A robot's cable trunk, 32 mm across, runs through a steel tube on the swing axis and twists there all day. Both ends of that tube need a smooth lining that the trunk can rub on.

Datum is the tube's end face. The bore is 70 mm. Inside it a groove of 71.4 mm diameter runs from 18.8 to 22.8 mm deep. Beyond the end face, whatever you add must pass a 74 mm hole. At the upper end a bought slit grommet plugs the opening. It wants a neck 18 mm long with a 56 mm bore, whose outer lip may be rounded, and room behind that for its 60 mm bead. Connector modules of 34 by 15 mm go through during assembly.

It should go in by hand, with no tools or glue, and stay put from 0 to 45 °C. Make 1,600 a year, the same piece for both ends.

Acetal slides well on cable sleeves and is springy enough for a snap fit. At 1,600 a year I turn it from tube and save a mould.

A collar of 73.5 mm, 18 mm high, sits on the tube's end and passes the 74 mm hole. Its 56 mm bore suits the grommet and lets the modules through. The outer lip is rounded at 8 mm, where the trunk bends over it. Behind the neck the bore opens out to 66 mm, which leaves room for the bead.

The skirt reaches 24 mm into the tube and is only 2 mm thick. Twelve slots, 2 mm wide and 19 mm deep from its free end, part it into fingers. Its barb of 71 mm is squeezed to 70 on the way in, a strain of about 1% at the fingers' roots, and springs into the groove with its shoulder at 19 mm. It stands 0.5 mm into the steel. At 0 °C the plastic's shrinkage leaves about 0.43 mm, which still holds.

The slots are what lets it go in by hand. Squeezing a closed ring by 1 mm would take about 4 kN all round, and with the barb's 14° lead that means a push of some 1.5 kN. The fingers bend in at a push of about 100 N. The slots' inner edges are rounded off for the trunk's sake.

The model, in build123d:

```python
"""Tube mouth."""

import math
from build123d import *

MID = (0, 0)
LEAD_IN = 0.6
R18, R38 = 9.7, 16.7  # pipe threads R 1/8 and R 3/8
PITCH = {3: 0.5, 4: 0.7, 5: 0.8, 6: 1, 8: 1.25, 10: 1.5, 12: 1.75, 16: 2, 20: 2.5, 27: 2, R18: 0.9, R38: 1.35}
SIDES = {"+X": ((1, 0, 0), (0, 1, 0)), "-X": ((-1, 0, 0), (0, 1, 0)), "+Y": ((0, 1, 0), (1, 0, 0)),
         "-Y": ((0, -1, 0), (1, 0, 0)), "+Z": ((0, 0, 1), (1, 0, 0)), "-Z": ((0, 0, -1), (1, 0, 0))}
TUBE_BORE = 70


def spot(side, level, at=MID):
    return {"X": (level, at[0], at[1]), "Y": (at[0], level, at[1]), "Z": (at[0], at[1], level)}[side[1]]


def on(side, level, at=MID, turn=0):
    """A place whose z looks out of that side."""
    return Plane(spot(side, level, at), SIDES[side][1], SIDES[side][0]).location * Rot(0, 0, turn)


def outline(corners):
    """A face through corners (u, v, edge): a positive edge is a chamfer, a negative one a radius."""
    ends = []
    for before, here, after in zip(corners[-1:] + corners, corners, corners[1:] + corners[:1]):
        p, edge = Vector(here[:2]), here[2] if len(here) > 2 else 0
        a, b = (Vector(before[:2]) - p).normalized(), (Vector(after[:2]) - p).normalized()
        half = math.radians(a.get_angle(b)) / 2
        back = edge if edge >= 0 else -edge / math.tan(half)
        crown = p + (a + b).normalized() * (edge - edge / math.sin(half)) if edge < 0 else None
        ends.append((p + a * back, crown, p + b * back))
    edges = []
    for (start, crown, end), following in zip(ends, ends[1:] + ends[:1]):
        if (end - start).length > 1e-6:
            edges.append(Edge.make_line(start, end) if crown is None else Edge.make_three_point_arc(start, crown, end))
        if (following[0] - end).length > 1e-6:
            edges.append(Edge.make_line(end, following[0]))
    face = Face(Wire(edges))
    return face if face.normal_at().Z > 0 else -face


def half_section(profile):
    return outline([(d / 2, *rest) for d, *rest in profile])


def turned(profile, at=Location(), mode=Mode.ADD):
    """Revolves a profile of (diameter, z, edge) about the z of that place."""
    revolve(at * (Plane.XZ * half_section(profile)), Axis.Z.located(at), mode=mode)


def oblong(w, h, r=0, at=MID):
    return [(at[0] + u * w / 2, at[1] + v * h / 2, -r) for u, v in ((-1, -1), (1, -1), (1, 1), (-1, 1))]


def cutter(c):
    """The room that a machined feature takes, below z = 0."""
    deep = abs(c.top - c.floor)
    if c.kind == "spigot":
        profile = [(c.size[0] - 2 * LEAD_IN, 0), (c.size[1], 0), (c.size[1], -deep), (c.size[0], -deep), (c.size[0], -LEAD_IN)]
    elif isinstance(c.size, tuple):
        return Solid.extrude(outline(oblong(*c.size)), (0, 0, -deep))
    elif c.kind == "fit":
        profile = [(0, 0), (c.size + 2 * LEAD_IN, 0), (c.size, -LEAD_IN), (c.size, -deep), (0, -deep)]
    elif c.kind in ("tap", "port"):
        core = c.size - PITCH[c.size]
        thread, drilled = (deep, deep + 2 * PITCH[c.size]) if c.kind == "tap" else (port_depth(c.size), deep)
        profile = [(0, 0), (c.size, 0), (c.size, -thread), (core, -thread), (core, -drilled), (0, -drilled)]
    else:
        profile = [(0, 0), (c.size, 0), (c.size, -deep), (0, -deep)]
    return Solid.revolve(Plane.XZ * half_section(profile), 360, Axis.Z)


def plug_length(d):
    return 7 if d == R18 else 10


def port_depth(d):
    return plug_length(d) + math.ceil(1.6 * PITCH[d])


def machined(cuts):
    add([on(c.side, c.top, at) * cutter(c) for c in cuts for at in c.at], mode=Mode.SUBTRACT, clean=False)


MOUTH_BORE, MOUTH_D, MOUTH_HEIGHT, BARB_D, BARB_Z = 56, TUBE_BORE + 3.5, 18, TUBE_BORE + 1, 19
MOUTH_PROFILE = [(TUBE_BORE - 4, -BARB_Z - 5), (TUBE_BORE - 1, -BARB_Z - 5), (BARB_D, -BARB_Z - 1), (BARB_D, -BARB_Z), (TUBE_BORE - 0.1, -BARB_Z), (TUBE_BORE - 0.1, 0), (MOUTH_D, 0),
                 (MOUTH_D, MOUTH_HEIGHT, 0.3), (MOUTH_BORE, MOUTH_HEIGHT, -8), (MOUTH_BORE, 0, -4), (TUBE_BORE - 4, -5)]
# Slots part the skirt into fingers, from its free end to where the bore narrows. Each widens toward the trunk, which rounds off its inner edges.
SLOTS, SLOT_WIDTH, SLOT_DEPTH, SLOT_EDGE, SLOT_INSIDE = 12, 2, 19, 0.5, TUBE_BORE / 2 - 2.05
SLOT_SIDE = [(TUBE_BORE / 2 + 2, SLOT_WIDTH / 2), (SLOT_INSIDE, SLOT_WIDTH / 2, -SLOT_EDGE), (SLOT_INSIDE, SLOT_WIDTH / 2 + 0.6), (SLOT_INSIDE - 2, SLOT_WIDTH / 2 + 0.6)]
SLOT_OUTLINE = SLOT_SIDE + [(u, -v, *r) for u, v, *r in SLOT_SIDE[::-1]]
profile = MOUTH_PROFILE
cuts = ()

with BuildPart() as piece:
    turned(profile)
    with PolarLocations(0, SLOTS, 180 / SLOTS):
        add(Pos(0, 0, SLOT_DEPTH - BARB_Z - 5) * Solid.extrude(outline(SLOT_OUTLINE), (0, 0, -SLOT_DEPTH - 1)), mode=Mode.SUBTRACT, clean=False)
    if cuts:
        machined(cuts)

result = piece.part
```
